Each corner post of a 170 kg spraying machine is an open square tube, 40 × 40 mm with a 2 mm wall and 3 mm corner radius. Its lower end must pass the load to a levelling foot, whose M16 stem rises on the post's centre line. A DIN 929 weld nut, 24 mm across flats and 13 mm high, sits inside the post, welded to the part, and a lock nut sits below. On an uneven floor two feet may carry the machine and its 5 kg work, 860 N each. The floor is often wet; 240 are needed a year.

A flat plate across the tube's end does the job. It is laser cut from 5 mm stainless 304, which welds to a stainless post and stands a wet floor. The outline repeats the tube, 40 × 40 mm with 3 mm corners, so nothing projects beyond the post.

A central 19 mm hole clears the M16 stem and takes the weld nut's centring collar, which is 18.8 mm across. The usual 17.5 mm clearance hole for M16 would be 1.3 mm too small for the nut to seat. The larger hole still leaves flat metal round it for the nuts on both faces. The 860 N passes from the nuts to the tube wall in shear and bending. Along the tube's inside the shear is 860 / (4 × 36 × 5) = 1.2 MPa. Bending is the harder test. Take the plate as a strip resting on two walls only, with the whole load at its middle and the 19 mm hole cut out of its width: (860 × 36 / 4) / (21 × 5² / 6) = 88 MPa, well under the 205 MPa or so at which 304 yields.

The part in FreeCAD (millimetres):

```python
"""Foot plate."""

import FreeCAD as App
import Part
from FreeCAD import Vector

WELD_NUT_HOLE = 19  # takes the 18.8 centring collar of a DIN 929 M16 weld nut
TUBE = 40
TUBE_R = 3
PLATE_T = 5


def plate(w, h, t, r=2, holes=()):
    """A flat blank on z = 0; holes are (points, diameter)."""
    blank = Part.makeBox(w, h, t, Vector(-w / 2, -h / 2, 0))
    corners = [e for e in blank.Edges if e.BoundBox.ZLength > t / 2]
    blank = blank.makeFillet(r, corners)
    for points, d in holes:
        for x, y in points:
            blank = blank.cut(Part.makeCylinder(d / 2, t + 2, Vector(x, y, -1)))
    return blank


foot = plate(TUBE, TUBE, PLATE_T, TUBE_R, [([(0, 0)], WELD_NUT_HOLE)])

result = foot
Part.show(result)
```
